A palletizing robot stands on a steel frame with four upright legs, at the corners of a 980 mm square measured between their centres. This job is one leg.

- Stands on a 260 mm square floor plate and carries the frame's top plate, whose underside is 1707 mm above the floor plate.
- Rails of 100 mm square tube meet two adjacent faces, centred 150 and 1657 mm above the floor plate. Their outer faces should lie flush with the leg's.
- Diagonal braces meet the same two faces near mid-height.
- Worst load, when the arm runs into its stop: 110 kN of compression, or 87 kN of uplift.
- Indoors, hosed down.
- 800 a year.

The rails decide the outside: a 100 mm square tube gives them flat faces to weld to and keeps the frame flush. The flats are 76 mm wide, so the rails' side walls meet the leg's rounded corners, and the gap there, about 2 to 12 mm across the wall, is filled with a flare-bevel weld. The 1707 mm length follows from the two plates.

That leaves the wall. With 6 mm the section is about 2160 mm², so 110 kN gives 51 MPa, and buckling over the full length would take more than 2 MN. S235 is ample and welds without preheating. A closed tube also resists twist when the arm swings, which an angle or channel does poorly.

The leg is sawn square at both ends and has no holes or machined faces. Accuracy isn't needed here, because the robot's seat can be faced once the frame is welded. It is painted with the whole frame.

The model, in FreeCAD:

```python
"""Pedestal leg, upright along Z. The origin is at mid-length, so the top of the floor plate is at Z = -853.5."""

import FreeCAD as App
import Part
from FreeCAD import Vector

PEDESTAL_H = 1750
TUBE = 100
TUBE_WALL = 6
TOP_T = 23
FOOT_T = 20
LEG_L = PEDESTAL_H - TOP_T - FOOT_T


def rounded_bar(wide, high, long, radius):
    bar = Part.makeBox(wide, high, long, Vector(-wide / 2, -high / 2, -long / 2))
    corners = [
        e for e in bar.Edges
        if abs(e.CenterOfMass.z) < 1e-6
        and abs(abs(e.CenterOfMass.x) - wide / 2) < 1e-6
        and abs(abs(e.CenterOfMass.y) - high / 2) < 1e-6
    ]
    return bar.makeFillet(radius, corners)


def make_tube(wide, high, long):
    outer = rounded_bar(wide, high, long, 2 * TUBE_WALL)
    inner = rounded_bar(wide - 2 * TUBE_WALL, high - 2 * TUBE_WALL, long, TUBE_WALL)
    return outer.cut(inner)


result = make_tube(TUBE, TUBE, LEG_L)
Part.show(result)
```
